Each seed hopper on our drone is carried, or carries the housing below it, by crosswise members that pass right through it. Twelve are fitted per aircraft, so 1,200 a year, all alike.

Measure from the hopper's centre plane. The polyethylene hopper is 98 mm wide outside, with 3 mm walls. Holes in it will be drilled to suit your part, which is pushed in from one side. Metal plates lie against both ends of it, with their inner faces 50.5 mm either side of the centre. A rubber washer with an 8 mm bore, 16 mm across and 2 mm thick, sits on each end of your part, between the hopper and the plate. They are held by M4 screws that reach up to 8.8 mm past those faces.

In the worst place two of them carry a row that weighs 8.4 kg at its rated load; allow 85 N each at landing. They meet seed dust, damp and rinsing water.

The plates have to be held a fixed distance apart without squeezing a soft hopper, so the post itself is the spacer: a plain rod exactly 101 mm long. The plates tighten against its ends and leave a gap of 1.5 mm on each side of the hopper. The 2 mm rubber washers fill it, pressed 0.5 mm thinner, so the hopper feels only their light push and not the screws.

The M4 thread sets the diameter. At 8 mm there are 2 mm of metal around it; at 6 mm only 1 mm would remain. The same 8 mm gives the hopper enough bearing: 85 N over two walls of 8 x 3 mm is 1.8 MPa, low for polyethylene. The load enters within 5 mm of the ends, so bending hardly counts.

6061-T6 bar is sawn to length and tapped at both ends, 10 mm deep in a hole of 13 mm. There is no shoulder or head, so it can go in from either side. Tumbling removes burrs that would score the hopper's holes, and anodising deals with the wet.

The part in CadQuery (millimetres):

```python
"""Tie post. Passes through both walls of the hopper; side panels or a stirrup are screwed to its ends."""

import cadquery as cq

M4_CORE = 3.3
HOPPER_W = 98
HOUSING_PLAY = 1.5
HOUSING_X = HOPPER_W / 2 + HOUSING_PLAY
TIE_D = 8
TIE_THREAD = 10
TIE_DRILL = 13

post = cq.Workplane("XY").cylinder(2 * HOUSING_X, TIE_D / 2)
for end in ("<Z", ">Z"):
    post = post.faces(end).workplane().hole(M4_CORE, TIE_DRILL)
    post = post.faces(end).workplane().hole(4, TIE_THREAD)

result = post
```
